An energy chain carries hoses along a robot's forearm and rolls back and forth as the wrist turns. It needs a trough that hangs beside an aluminium channel. Datum, mm: middle of the channel's screw row, on its side face; a runs rearward, o outward, h up.

- Channel: four M6 threads at a ±150 and ±450, with spacers 30 long and 12 across.
- Chain: 130 wide, 50 high, middle at o 113, underside at h −43.
- Its fixed end: two M6 at a 455, o 58 and 168.
- The chain rolls between a 455 and −290.
- Chain 3.3 kg, plus its lines; the forearm tips and rolls.
- Oil mist; 100 a year.

A folded sheet does this with no joints. I use 3 mm 5052-H32, which bends without cracking and resists the oily air, and cut it by laser before three bends on the brake.

The trough is 155 mm wide inside. The chain keeps 15 mm to the inner wall, 9 to the heads of the M6 screws on it, and about 10 to the outer wall, so it can wander 9 mm either way without rubbing. The walls stand about 69 mm over the floor, 19 above the chain's lower run, and keep it in when the forearm tips.

The length is 1,020 mm. That covers the fixed end and all the rolling, and takes in the outer screws at ±450.

The inner wall lies on the four spacers. The outer wall has no support, so its top edge is bent outward by 30 mm to stiffen it. This lip has twelve slots, 36 × 8 mm, at 80 mm pitch.

The model, in CadQuery:

```python
"""Tray. From the brief's datum: x = -222 - o, y = 1050 + a, z = -424 + h."""

import cadquery as cq

CLEAR = {3: 3.4, 4: 4.5, 5: 5.5, 6: 6.6, 8: 9, 10: 11, 12: 13.5, 16: 17.5, 20: 22}


def row(count, pitch, middle=0):
    return [middle + (k - (count - 1) / 2) * pitch for k in range(count)]


def grid(first, second):
    return [(u, v) for u in first for v in second]


CHANNEL_TOP = -410
SLIDER_Y = 1495
TRAY_FLOOR, TRAY_LIP, TRAY_SIDE, TRAY_Y = -470, -398, -252, (540, 1560)
THICK, RADIUS = 3, 3
TRAY_SCREWS, TRAY_SLOTS = grid(row(4, 300, 1050), [CHANNEL_TOP - 14]), row(12, 80, 1050)
CHAIN_X = -335
CHAIN_LOW_SCREWS = grid(row(2, 110, CHAIN_X), [SLIDER_Y + 10])


def make_tray():
    # Section (x, z): one face of the sheet out to the lip, then the other face back
    outer = [
        (TRAY_SIDE, TRAY_LIP),
        (TRAY_SIDE, TRAY_FLOOR),
        (-413.5, TRAY_FLOOR),
        (-413.5, TRAY_LIP - THICK / 2),
        (-442, TRAY_LIP - THICK / 2),
    ]
    inner = [
        (TRAY_SIDE - THICK, TRAY_LIP),
        (TRAY_SIDE - THICK, TRAY_FLOOR + THICK),
        (-410.5, TRAY_FLOOR + THICK),
        (-410.5, TRAY_LIP + THICK / 2),
        (-442, TRAY_LIP + THICK / 2),
    ]
    tray = (
        cq.Workplane("XZ", origin=(0, TRAY_Y[1], 0))
        .polyline(outer + inner[::-1])
        .close()
        .extrude(TRAY_Y[1] - TRAY_Y[0])
    )

    # Bends: the sheet's thickness is added to the radius on the outside
    bends = [(p, RADIUS + THICK) for p in (outer[1], outer[2], inner[3])]
    bends += [(p, RADIUS) for p in (inner[1], inner[2], outer[3])]
    for (x, z), radius in bends:
        middle = (x, sum(TRAY_Y) / 2, z)
        tray = tray.edges(cq.selectors.NearestToPointSelector(middle)).fillet(radius)

    slots = (
        cq.Workplane("XY", origin=(0, 0, TRAY_LIP - 2))
        .pushPoints([(-430, y) for y in TRAY_SLOTS])
        .slot2D(36, 8, 90)
        .extrude(4)
    )
    side_holes = (
        cq.Workplane("YZ", origin=(TRAY_SIDE - THICK, 0, 0))
        .pushPoints(TRAY_SCREWS)
        .circle(CLEAR[6] / 2)
        .extrude(THICK)
    )
    floor_holes = (
        cq.Workplane("XY", origin=(0, 0, TRAY_FLOOR))
        .pushPoints(CHAIN_LOW_SCREWS)
        .circle(CLEAR[6] / 2)
        .extrude(THICK)
    )
    return tray.cut(slots).cut(side_holes).cut(floor_holes)


result = make_tray()
```
